A drone's motor must be held inside a two-part pod, on a seat that the pod's bosses catch in a 2 mm gap. From the motor's axis, with x toward the arm, M2.5 pod screws pass at (16, ±21) and (-27, 0), and the pod's inner wall lies at about y ±25.5 beside the front pair and x -31 at the far end; the motor's base is 35 mm across, has M3 threads on a 19 mm circle at 45° and 225° and on a 25 mm circle at 135° and 315°, an open 9 mm bearing hole in its middle and air vents near its rim at 90°, 180° and 270°. Full throttle pulls the motor up with 15 N, cooling air must pass through, and 6,000 seats are needed a year.

The gap sets the thickness at 2 mm, and everything else is an outline with holes, so I rout the seat from phenolic laminate. It takes the motor's screws on a flat face, and a damaged seat is replaced without scrapping a pod.

A 38 mm disc backs the whole motor base. Three ears, 7.4 mm wide, reach the pod screws and stay inside the wall. The single far screw takes the most: 15 × 16 / 43 = 5.6 N. At the motor's edge, 9.5 mm away, that bends the ear with 5.6 × 9.5 / 4.9 = 11 MPa, a low stress for this laminate. Fillets of 5 mm join ears and disc.

A 9 mm hole leaves the bearing opening free, and three of the four 6 mm holes on a 13 mm radius let air into the motor's vents. All four lie between the motor's screws.

CAD program (OpenSCAD, mm):

```openscad
// Motor seat.

$fn = 96;

M25_HOLE = 2.8;
M3_HOLE = 3.2;
PLATE_T = 2;
SEAT_SCREWS = [[16, -21], [16, 21], [-27, 0]];
SEAT_D = 38;
SEAT_EAR = 7.4;
SEAT_RELIEF = 9;
SEAT_VENT_D = 6;
SEAT_VENT_R = 13;
SEAT_FILLET = 5;
MOTOR_HOLES = [for (h = [[19, 45], [25, 135], [19, 225], [25, 315]])
    h[0] / 2 * [cos(h[1]), sin(h[1])]];  // 19 x 25 cross

module seat_outline() {
    // round the inner corners where the ears meet the disc
    offset(r = -SEAT_FILLET) offset(delta = SEAT_FILLET) {
        circle(d = SEAT_D);
        for (p = SEAT_SCREWS)
            hull() {
                translate(0.5 * p) circle(d = SEAT_EAR);
                translate(p) circle(d = SEAT_EAR);
            }
    }
}

module seat_face() {
    difference() {
        seat_outline();
        circle(d = SEAT_RELIEF);
        for (a = [0 : 90 : 270])
            rotate(a) translate([SEAT_VENT_R, 0]) circle(d = SEAT_VENT_D);
        for (p = MOTOR_HOLES)
            translate(p) circle(d = M3_HOLE);
        for (p = SEAT_SCREWS)
            translate(p) circle(d = M25_HOLE);
    }
}

linear_extrude(height = PLATE_T) seat_face();
```
